We need the underside of an amphibious pump vehicle's welded hull. It must keep water out and leave a tunnel along the middle for a swinging pump cradle. Datum: x from the middle, y forward, z from the ground.

- The hull sides' inner faces are at x ±477, the end plates' at y −937 and 1,037. The belly is at z 180.
- The cradle sweeps x ±292 and up to z 467.
- Frame tubes at y −620, −280, −30 and 350 rest on top, undersides at z 483. A bulkhead stands at y 620.
- The cradle's two 40 mm pivot bosses pass through at y 100, z 315.
- Five M20 hose fittings sit above the tunnel: x ±135 at y −190 and −110, and x 0 at y −150.

Water stands up to z 905 outside. It works in dirty, salty water and is painted with the hull. 80 a year.

One sheet can make the belly strips, tunnel walls and tunnel roof, so the only long seams under water are those to the sides and end plates. I cut it by laser from 3 mm S235, which welds and paints with the hull, and give it four bends.

The tunnel is 600 wide, which leaves 8 mm beside the cradle. Its roof's wet face is at z 480, 13 mm above the cradle's highest point, and its upper face meets the frame tubes at 483.

The largest free length of roof is 417 mm, from bulkhead to bow. At 425 mm of water, 4.2 kPa gives 0.0042 × 417² / 12 = 61 N mm per mm, or 41 MPa in 3 mm sheet.

The boss holes are 40.4 and the fitting holes 20.5. All are cut flat before bending, so the two boss holes only line up roughly; the bosses must be bored in line after welding.

CAD program (CadQuery, mm):

```python
"""Hull floor."""

import cadquery as cq

PLATE = 3
HULL_X = 480
WALL_X = HULL_X - PLATE
BELLY = 180
STERN = -940
BOW = 1040
TUNNEL_X = 300
TUNNEL_Z = 480
FITTING_HOLE = 20.5
PIVOT_HOLE = 40.4
PORT_Z = 315
PIVOT_Y = 100
ROOF_X = 135
ROOF_Y = (-190, -110)
DRAIN_Y = -150
BEND = 1.25 * PLATE  # inner radius


def both(half):
    return (-half, half)


def bend(part, corners, radius):
    """Rounds the long edges at the given (x, z) corners, on both sides of the hull."""
    return (
        part.edges("|Y")
        .filter(lambda e: any(abs(abs(e.Center().x) - x) + abs(e.Center().z - z) < 0.01 for x, z in corners))
        .fillet(radius)
    )


def make_hull_floor():  # the pumps lie in its tunnel
    half = [(TUNNEL_X, TUNNEL_Z), (TUNNEL_X, BELLY), (WALL_X, BELLY)]
    top = [(WALL_X, BELLY + PLATE), (TUNNEL_X + PLATE, BELLY + PLATE), (TUNNEL_X + PLATE, TUNNEL_Z + PLATE)]
    profile = [(-x, z) for x, z in half[::-1]] + half + top + [(-x, z) for x, z in top[::-1]]
    part = (
        cq.Workplane("XZ", origin=(0, BOW - PLATE, 0))
        .polyline(profile)
        .close()
        .extrude(BOW - STERN - 2 * PLATE)
    )
    part = bend(part, [half[1], top[2]], BEND + PLATE)
    part = bend(part, [half[0], top[1]], BEND)

    pivots = (
        cq.Workplane("YZ")
        .center(PIVOT_Y, PORT_Z)
        .circle(PIVOT_HOLE / 2)
        .extrude(WALL_X, both=True)
    )
    fittings = (
        cq.Workplane("XY", origin=(0, 0, TUNNEL_Z))
        .pushPoints([(x, y) for x in both(ROOF_X) for y in ROOF_Y] + [(0, DRAIN_Y)])
        .circle(FITTING_HOLE / 2)
        .extrude(2 * PLATE, both=True)
    )
    return part.cut(pivots).cut(fittings)


result = make_hull_floor()
```
